Glass slides of 76 x 26 x 1 mm with 0.17 mm covers lie on a microscope stage and must be located by one corner and pushed about by a carriage whose top is 0.15 mm above the stage. Measured from that corner, along the slide's rear long edge and backward from it, the carriage has M3 threads at 1 and 63 mm, both 22.5 mm back; a bridge plate lies on top, with M2 screws at 84.5 and 98.5 mm, 31 mm back; and under it a sprung finger, in the holder's own plane, pivots at 95.5 mm, 12 mm back, and needs stops for its 5 mm wide tail, which points backward and ends 13 mm behind the pivot, when closed and after 25 degrees of opening, which swings the tail toward the locating corner. The 40X lens works 0.53 mm above the cover glass and the 100X lens, with a 6 mm tip, 0.13 mm; oil and ethanol reach everything, and 20,000 are needed yearly.

Stainless 304 stands oil and ethanol without a coating that could chip. The holder is flat, so one compound die pierces and blanks it, and only the two M2 holes are tapped afterwards.

Thickness is set by the 40X lens. Sheet may be at most 1.17 + 0.53 - 0.15 = 1.55 mm, and 1.52 mm would leave 0.03 mm. That is too little: ordinary sheet of this gauge may be 0.05 mm thicker, and a slide sold as 1 mm may be 0.9 mm, which lowers the limit to 1.45 mm. The 40X lens could then strike the lands and the arm. So the holder is of 1.2 mm sheet, 0.25 mm under that lower limit. This leaves 0.15 + 1.2 = 1.35 mm between the stage and the bridge, so the finger's designer is asked to make the finger 1.2 mm thick too, and its pivot 0.32 mm shorter than 1.52 mm sheet would need. Pressed down over the stage, the holder meets it after 0.15 mm.

The slide's long edge touches two short lands near its ends. Between them the edge steps back 13 mm, so the objectives can reach the slide's rim there. At the lands themselves, and at the slide's short edge, the 100X tip still meets the holder about 3 mm early.

A 10 mm wide arm backs the whole short edge. The inner corner is cut away by 3 mm, so a slide's sharp corner or a glass chip cannot hold it off. A notch around the finger's tail forms both of its stops.

CAD program (build123d, mm):

```python
"""Slide holder. The slide's corner is at x = 27, y = -28; +y runs along its rear long edge, +x backward, and z = 0 is the underside."""

from math import acos, radians, sin, tan
from build123d import *

ADD = Mode.ADD
CUT = Mode.SUBTRACT
SHEET = 1.2  # stays under the 40X lens, even with a 0.9 mm slide
HOLDER_SCREWS = [(49.5, -27), (49.5, 35)]
BRIDGE_SCREWS = [(58, 56.5), (58, 70.5)]
HOLDER = [(-8, -38, 2), (58, -38, 2), (58, 44, 4), (63, 51, 4), (63, 75.5, 2), (47.5, 75.5, 1), (46, 70, 0.8), (53, 70, 0.8), (53, 63.5, 4), (50.63, 59.32, 0.8), (44.29, 62.28, 0.8),
          (32, 54.5, 6), (27, 46, 1), (27, 30, 1), (40, 24, 2), (40, -11, 2), (27, -16, 1), (27, -25, 0.8), (30, -25, 1.4), (30, -28, 1.4), (-8, -28, 2)]  # its corner takes a 76 x 26 slide


def outline(corners):
    """A face from corners (x, y) or (x, y, radius)."""
    if sum(a[0] * b[1] - b[0] * a[1] for a, b in zip(corners, corners[1:] + corners[:1])) < 0:
        corners = corners[::-1]
    marks = []
    for before, here, after in zip(corners[-1:] + corners[:-1], corners, corners[1:] + corners[:1]):
        at = Vector(here[:2])
        a, b = (Vector(before[:2]) - at).normalized(), (Vector(after[:2]) - at).normalized()
        r, half = here[2] if len(here) > 2 else 0, acos(a.dot(b)) / 2
        marks.append((at + a * r / tan(half), at + (a + b).normalized() * (r / sin(half) - r), at + b * r / tan(half)) if r else (at, None, at))
    edges = []
    for (start, middle, end), following in zip(marks, marks[1:] + marks[:1]):
        edges += [Edge.make_three_point_arc(start, middle, end)] if middle is not None else []
        edges.append(Edge.make_line(end, following[0]))
    return Face(Wire(edges))


def pad(face, start, end, draft=0, on=Plane.XY, mode=ADD):
    """Extrudes a face from one height to another; with draft it narrows toward the end."""
    way = (0, 0, abs(end - start))
    solids = [Solid.extrude_taper(f, way, draft) if draft else Solid.extrude(f, way) for f in face.faces()]
    add([(s if end > start else s.mirror(Plane.XY)).moved(on.location * Pos(0, 0, start)) for s in solids], mode=mode)


def revolved(profile):
    """Corners (diameter, height) or (diameter, height, radius), turned about z."""
    return Solid.revolve(outline([(d / 2, *rest) for d, *rest in profile]).moved(Plane.XZ.location), 360, Axis.Z)


def spin(profile, at=Location(), mode=ADD):
    add(revolved(profile).moved(at), mode=mode)


def post(d, start, end, at=(0, 0), draft=0, on=Plane.XY, mode=ADD):
    """A round boss or core of diameter d at its start; with draft it widens toward the end."""
    spin([(0, start), (d, start), (d + 2 * abs(end - start) * tan(radians(draft)), end), (0, end)], on.location * Pos(*at), mode)


HOLDER_HOLES = [(at, 3.3) for at in HOLDER_SCREWS] + [(at, 2) for at in BRIDGE_SCREWS]
face = outline(HOLDER)
thickness = SHEET
holes = HOLDER_HOLES

with BuildPart() as plate:
    pad(face, 0, thickness)
    for at, d in holes:
        post(d, 0, thickness, at, mode=CUT)

result = plate.part
```
